A mobile robot's switchgear is wired on the bench and then lowered into its cabinet as one unit. Design the part that carries it.

From the part's middle, in mm:
- it stands on M5 pillars at (±200, ±175);
- the cabinet's opening is 452 × 452;
- a 35 mm conduit with the main cables rises at (40, 0) and ends 10.5 mm below the part, and the cables need room to bend;
- arm controller, centred at (0, 105): M4 screws at ±166, ±55 from its centre;
- computer at (−140, −65): ±61, ±65;
- router at (155, 0): ±51, ±18;
- clip rails along x at (71, −95) and (−32, −3): screws at ±133 and ±25.

The gear weighs 8.2 kg; allow three times that on rough ground. Every unit must be replaceable from above, with the part in place. Dry inside the cabinet. 25 a year.

Units are changed from above while nobody can reach underneath, so their screws need threads in the panel itself. That sets the thickness: 6 mm of aluminium gives an M4 screw more than eight turns. Sixteen such threads serve the three units and two clip rails.

The panel is laser cut from 6061-T6 and tapped. At 430 × 380 mm it passes the 452 mm opening with 11 mm to spare on each side lengthwise, and it reaches 15 mm beyond the pillars. Four 5.5 mm holes take their screws. A 60 mm hole over the conduit, 12.5 mm wider all round, lets the cables spread. They pass it bare, and on rough ground an unguarded edge can chafe them through to a short. So the edge is deburred and lined with rubber edging for 6 mm sheet, without a steel core, which is glued on before the panel is wired. The edging is 2 mm thick, and leaves 10.5 mm of the 12.5. The short clip rail ends 7 mm from the hole and the arm controller stands 10 mm from it, so the edging's upper lip is trimmed to 6 mm all round.

With the panel's own 2.6 kg the pillars carry 10.8 kg, and three times that is 318 N. Spread over the 400 mm between pillars it makes 16 N m, or about 8 MPa across the section at the large hole. The panel needs no folded edges, and no finish in a dry cabinet.

CAD program (CadQuery, mm):

```python
"""Mounting panel. Its middle lies at x = 260, y = 0, and its underside at z = 0."""

import cadquery as cq

HARNESS_AT = (300, 0)
HARNESS_D = 40
CABINET_X = 10
CABINET = 500
CABINET_MID = CABINET_X + CABINET / 2
PANEL = (430, 380)
PANEL_T = 6
PANEL_FIX = (400, 350)
CLIP_RAILS = {"Clip rail": (286, (331, -95)), "Fuse rail": (70, (228, -3))}  # 35 mm top hat rails: length and middle
UNITS = {  # on the mounting panel: size and middle
    "Arm controller": ((320, 130, 150), (260, 105)),
    "Computer": ((110, 150, 60), (120, -65)),
    "Router": ((90, 56, 36), (415, 0)),
}
CLEAR = {2.5: 2.9, 3: 3.4, 4: 4.5, 5: 5.5, 6: 6.6, 8: 8.5, 12: 13}
SIDES = (-1, 1)


def corners(dx, dy):
    return [(sx * dx / 2, sy * dy / 2) for sx in SIDES for sy in SIDES]


PANEL_SCREWS = [(CABINET_MID + x, y) for x, y in corners(*PANEL_FIX)]


def unit_screws(name):
    """Through the two lugs of a unit on the mounting panel."""
    size, (x, y) = UNITS[name]
    return [(x + dx, y + dy) for dx, dy in corners(size[0] + 12, size[1] - 20)]


def clip_rail_screws(name):
    length, (x, y) = CLIP_RAILS[name]
    return [(x + s * (length / 2 - 10), y) for s in SIDES]


def panel_threads():
    return [*(p for name in UNITS for p in unit_screws(name)), *(p for name in CLIP_RAILS for p in clip_rail_screws(name))]


radius = 5

result = (
    cq.Workplane("XY")
    .box(*PANEL, PANEL_T, centered=(True, True, False))
    .translate((CABINET_MID, 0, 0))
    .edges("|Z")
    .fillet(radius)
    .faces(">Z")
    .workplane(origin=(0, 0, PANEL_T))
    .pushPoints(PANEL_SCREWS)
    .hole(CLEAR[5])
    .pushPoints([HARNESS_AT])
    .hole(HARNESS_D + 20)  # deburred and lined with rubber edging, which is not drawn
    .pushPoints(panel_threads())
    .hole(4)
)
```
